Side guards hang under a platform cart on M8 screws that run down through the cart's side rails. The rails are thin tube and would cave in when the screws are tightened. Design what prevents that.

From the rail's underside as datum: the rail is mild steel tube, 25 mm wide and 50 mm high, with 1.5 mm walls. A 14.29 mm hole goes through its top and bottom on the screw's axis. The steel deck sheet lies on top at 50 mm, and an aluminium hanger is drawn up against the underside at 0. The screws are tightened to 8 Nm, which is about 5 kN of pull. The part must stay in place when a guard is taken off, and the rail is welded and coated afterwards. There are six in a cart, so 18 a year.

The screw's pull has to pass from deck to hanger without going through the rail's walls. A tube in the rail's two holes does that, if it is as long as the rail is high. So it is sawn to 50 mm, and its ends lie level with the rail's faces.

An outside of 14 mm slips into the 14.29 mm holes. A 2.5 mm wall leaves a 9 mm bore, the usual clearance for M8. The section is then 90 mm², and 5 kN gives 55 MPa, well inside what S235 takes.

The same steel as the rail lets it be welded in, so it can't drop into the tube when the screw comes out, and the joint is coated with the frame. It needs no flange and no thread: the deck and the hanger close its ends.

The model, in CadQuery:

```python
"""Crush sleeve."""

import cadquery as cq

CART_RAIL = (25, 50)
CRUSH_D = 14
CRUSH_WALL = 2.5

bore = CRUSH_D - 2 * CRUSH_WALL
outside = CRUSH_D
length = CART_RAIL[1]

result = cq.Workplane("XY").circle(outside / 2).circle(bore / 2).extrude(length)
```
